This nut turns with a hollow motor rotor and drives a pump's lead screw along. It runs dry, indoors, and 2,400 are needed a year.

Requirements, measured from the rotor's end face inward:
- The rotor has a round socket, 14 mm across and 4 mm deep, then a hexagon bore 11 mm across flats to 31.5 mm.
- Two opposite M2 tapped holes enter the socket from the sides, 2.0 mm from the face, in line with two opposite corners of the hexagon.
- Screw: 1/4-20 Acme, lead 1.27 mm.
- A spring, 9.4 mm outside, bears on the inner end with 30 N. Spring and a second nut behind it need 18 mm of the hexagon.
- Liquid pressure pushes the screw inward with up to 120 N, and 190 N in the worst stall. Filling pulls it outward with 23 N.
- Torque up to 101 N mm.
- No end play in the rotor either way.

A dry nut on a steel screw suggests acetal in a PTFE-filled bearing grade. It is turned and tapped from bar, then the hexagon is milled.

The hexagon, 10.9 mm across flats, takes the torque. A 13.96 mm head, 4 mm thick, seats on the socket's floor, so the large inward thrust goes straight into the rotor. Only the 23 N of filling tries to pull it off.

Two pilot holes, 1.6 mm across and 1.8 mm deep, let M2 set screws form their own thread in the head. The pilots lie 1.9 mm from the face and the screws 2.0 mm, so the screws draw the head on to its seat and take out the end play. About 2 mm of acetal stays between pilot and main thread.

At 12 mm long the nut has 9.4 turns. In the worst stall, with the spring's 30 N added, the flanks carry about 2 MPa.

CAD program (FreeCAD, mm):

```python
"""Drive nut. Its head seats in the rotor's nose, where two set screws form their own thread in it and leave it no end play; its hexagon takes the torque."""

import math

import FreeCAD as App
import Part
from FreeCAD import Vector

M2 = 2
TAP_DRILL = {M2: 1.6}
HEXAGON = 11
LEAD_IN, SLIP = 0.3, 0.04
SCREW_D = 6.35
NUT_H = 12
NUT_HEAD_D = 14
NUT_HEAD_H = 4
HEXAGON_PLAY = 0.1
NUT_PILOT_H, NUT_DRAW = 1.8, 0.1  # the set screws' pilots lie a little toward the nut's face, so that the screws draw its head on to the seat


def half_section(*points):
    """A section in (radius, z), to be revolved about Z."""
    corners = [Vector(r, 0, z) for r, z in points]
    return Part.Face(Part.makePolygon(corners + corners[:1]))


def hexagon(z, across):
    radius = across / 2 / math.cos(math.radians(30))
    corners = [Vector(radius * math.cos(math.radians(60 * i)), radius * math.sin(math.radians(60 * i)), z) for i in range(6)]
    return Part.Face(Part.makePolygon(corners + corners[:1]))


def nut_profile(height):
    """The turned blank of a nut's hexagon, as (radius, z) from its chamfered top down."""
    r = (HEXAGON - HEXAGON_PLAY) / 2
    return [(r - LEAD_IN, height), (r + 1.2, height - 1.2 - LEAD_IN)]


def hexagon_nut(height):
    tip, corner = nut_profile(height)
    section = half_section((0, 0), (corner[0], 0), corner, tip, (0, height))
    blank = section.revolve(Vector(0, 0, 0), Vector(0, 0, 1), 360)
    return blank.common(hexagon(0, HEXAGON - HEXAGON_PLAY).extrude(Vector(0, 0, height)))


head = Part.makeCylinder((NUT_HEAD_D - SLIP) / 2, NUT_HEAD_H)
nut = hexagon_nut(NUT_H).fuse(head).removeSplitter()
nut = nut.cut(Part.makeCylinder(SCREW_D / 2, NUT_H + 2, Vector(0, 0, -1)))
for side in (-1, 1):
    at = Vector(side * (NUT_HEAD_D / 2 - NUT_PILOT_H), 0, NUT_HEAD_H / 2 - NUT_DRAW)
    nut = nut.cut(Part.makeCylinder(TAP_DRILL[M2] / 2, NUT_PILOT_H, at, Vector(side, 0, 0)))

result = nut
Part.show(result)
```
